- The signal board of a spraying drone sits in a nose that lets water in. This part holds the board while resin is poured round it, and then carries it for good.
- Board: 110 x 44 x 1.6 mm, with four 3.2 mm holes at (±50.5, ±17.5) from its centre.
- Polyurethane resin, which cures to a rubber, must run under the board and round its edges, and stand 6.5 mm over its top. The sealed plugs' mouths, 7 mm over the board, must stay clear of it.
- It mounts on an upright aluminium wall with M4 threads 64 mm either side of the board's centre. Behind the board the wall has an opening, 100 x 40 mm with round ends.
- A converter's case begins 27 mm above that centre.
- Weight with resin is under 0.2 kg. Constant vibration.
- 300 a year.

This is a small tray with thin walls and posts, needed 300 times a year. Printing in PA12 powder avoids a mould, and the resin covers the rough inside.

The tray is 114 x 48 mm inside, 2 mm clear of the board all round, so resin closes over the edges. Four posts, 6 mm across, hold the board 3.5 mm off the floor and let resin run under it. A 2.8 mm pip on each post enters the board's hole and stands 1 mm above it. The board is located without screws until the resin sets.

The rim ends 8 mm over the board, 1.5 mm above the resin's level, so a full pour does not spill. The plugs' mouths stay 0.5 mm clear of the resin.

Walls and floor are 1.5 mm. The rubbery resin stiffens them little, and the wall's opening leaves most of the floor unbacked, so the tray carries the load as a channel 14.6 mm deep between its screws. At ten times gravity 0.2 kg pulls with 20 N; in the middle of the 128 mm span that gives 0.64 N m and about 4 MPa, where PA12 bears some 45 MPa. The outside is 51 mm high on the wall and clears the converter by 1.5 mm. An ear at each end, 3.5 mm thick, takes the M4 screw.

The part in CadQuery (millimetres):

```python
"""Potting shell. Its posts hold the board off the floor while the resin runs under it.
The origin is the middle of the board's underside; y points up the wall, and z away from it."""

import cadquery as cq

SIDES = (-1, 1)
CLEAR = {3: 3.4, 4: 4.5, 5: 5.5, 6: 6.6, 8: 9}


def block(x, y, z, radius):
    """A box of size x by y, centred on the origin, between the heights z, its upright edges rounded."""
    return (
        cq.Workplane("XY", origin=(0, 0, z[0]))
        .box(x, y, z[1] - z[0], centered=(True, True, False))
        .edges("|Z")
        .fillet(radius)
    )


def rods(points, start, d, length):
    return cq.Workplane("XY", origin=(0, 0, start)).pushPoints(points).circle(d / 2).extrude(length)


HUB_BOARD = (110, 44)
BOARD = 1.6
POT_GAP, POT_WALL, POT_UNDER, POT_OVER, POT_RIM, POT_POST = 2, 1.5, 3.5, 6.5, 1.5, 6
POT_X, POT_Y = (size / 2 + POT_GAP for size in HUB_BOARD)
POT_SCREWS = [(s * (POT_X + 7), 0) for s in SIDES]
HUB_STANDOFFS = [(a * (HUB_BOARD[0] / 2 - 4.5), b * (HUB_BOARD[1] / 2 - 4.5)) for a in SIDES for b in SIDES]
UNIT_EAR = 3.5
POT_FLOOR = -POT_UNDER - POT_WALL

x, y, top = POT_X + POT_WALL, POT_Y + POT_WALL, BOARD + POT_OVER + POT_RIM
shell = (
    block(2 * x, 2 * y, (POT_FLOOR, top), 3 + POT_WALL)
    .union(block(2 * (POT_SCREWS[1][0] + 6), 16, (POT_FLOOR, POT_FLOOR + UNIT_EAR), 3))
    .cut(block(2 * POT_X, 2 * POT_Y, (-POT_UNDER, top), 3))
    .union(rods(HUB_STANDOFFS, -POT_UNDER, POT_POST, POT_UNDER))
    .union(rods(HUB_STANDOFFS, 0, 2.8, BOARD + 1))
    .cut(rods(POT_SCREWS, POT_FLOOR, CLEAR[4], UNIT_EAR))
)

result = shell
```
